Design the tread of a driven wheel for an indoor transfer cart on smooth, sometimes oily concrete. It surrounds a steel wheel centre 260 mm in diameter and 125 wide, and the finished wheel measures 300 mm. It bears up to 30 kN, runs at no more than 20 m/min and passes 1,520 N m when the brake closes. Two wheels a cart make 200 a year.

Soft rubber would flatten too far under 30 kN on this narrow a wheel, so the tyre is polyurethane of 95 Shore A. It is cured directly on the steel centre in a two-part steel mould. The bond then carries the torque: 1,520 N m at a radius of 130 is 11.7 kN, spread over a cylinder of 260 x 125, or 0.11 MPa on average.

The two diameters leave 20 mm of thickness. The bonded face uses the full 125 of the centre, while each flank leans in by 3 towards the tread. That gives the loaded edge room to bulge before it overhangs the steel.

The tread is flat, so that a driven wheel grips over its whole width, about 110 mm between the edge radii. At 30 kN that makes some 270 N per mm. The edges are rounded to R5, since a sharp edge would tear on floor joints.

CAD program (CadQuery, mm):

```python
"""Drive tyre."""

import cadquery as cq

WHEEL_D = 300
WHEEL_W = 125
TYRE_T, TYRE_LEAN, TYRE_R = 20, 3, 5

r, w = WHEEL_D / 2, WHEEL_W / 2
tyre = (
    cq.Workplane("XZ")
    .polyline([(r - TYRE_T, -w), (r, TYRE_LEAN - w), (r, w - TYRE_LEAN), (r - TYRE_T, w)])
    .close()
    .revolve(360, (0, 0, 0), (0, 1, 0))
    .edges(cq.selectors.RadiusNthSelector(-1))
    .fillet(TYRE_R)
)

result = tyre
```
